Cooling air for a farm drone's electronics enters through the front of its white plastic belly. This part covers the intake and holds its filter.

Requirements, measured from the centre of the intake on the belly's flat front face:
- The intake is 72 mm wide and 28 mm high.
- A foam filter, 78 × 34 × 8 mm, lies against the face and must stay in place.
- Two 2.9 × 9.5 mm tapping screws come from inside at 43.5 mm to each side, through a 2.2 mm wall.
- A camera housing begins 20.5 mm above the centre.
- Twigs and fingers stay out, while air passes freely.
- Sun, rain and fertiliser dust.
- 3,000 a year.

Sun and rain point to ASA, and an open box with slots through its front comes straight out of a two-plate injection mould.

The box is 98 × 40 mm and 10 mm deep, with 2 mm walls. Its top edge stays 0.5 mm clear of the camera housing. The 8 mm inside is the filter's depth, so the front holds the foam against the belly. The two screw bosses stand just beyond the filter's ends and locate it sideways. Their holes are 8.2 mm deep, for the 7.3 mm of screw that passes the wall.

Eighteen slots of 5.5 × 12.5 mm, in two rows, give about 1,200 mm² of opening, or 60 % of the intake. The upright bars between them are 3 mm wide. The sides have 4° of draft, and the front edge is rounded by 2 mm.

CAD program (CadQuery, mm):

```python
"""Grille."""

import math
import cadquery as cq

DRAFT = 1
BORE_DRAFT = 0.6
PILOT = 2.3
GRILLE_W = 98
GRILLE_H = 40
GRILLE_DEPTH = 10
GRILLE_SLOTS = 9
GRILLE_PITCH = 8.5
INTAKE_H = 28
GRILLE_SCREW_Y = 43.5


def rectangle(width, height, radius):
    return cq.Sketch().rect(width, height).vertices().fillet(radius)


def front_cover(width, height, depth, screw_y):
    """An open box on the belly's front face, with two screw bosses."""
    screws = [(-screw_y, 0), (screw_y, 0)]
    shell = (
        cq.Workplane("XY")
        .placeSketch(rectangle(width, height, 4))
        .extrude(depth, taper=4)
        .faces(">Z")
        .edges()
        .fillet(2)
    )
    cavity = cq.Workplane("XY").placeSketch(rectangle(width - 4, height - 4, 2)).extrude(depth - 2, taper=4)
    foot = 7.4 / 2 - (depth - 1) * math.tan(math.radians(DRAFT))
    bosses = cq.Workplane("XY").pushPoints(screws).circle(foot).extrude(depth - 1, taper=-DRAFT)
    bores = cq.Workplane("XY").pushPoints(screws).circle((PILOT + 0.1) / 2).extrude(depth - 1.8, taper=BORE_DRAFT)
    return shell.cut(cavity).union(bosses).cut(bores)


slots = (
    cq.Workplane("XY", origin=(0, 0, GRILLE_DEPTH))
    .rarray(GRILLE_PITCH, INTAKE_H / 2 + 1, GRILLE_SLOTS, 2)
    .placeSketch(rectangle(5.5, INTAKE_H / 2 - 1.5, 1.5))
    .extrude(-2.5)
)
grille = front_cover(GRILLE_W, GRILLE_H, GRILLE_DEPTH, GRILLE_SCREW_Y).cut(slots)

result = grille
```
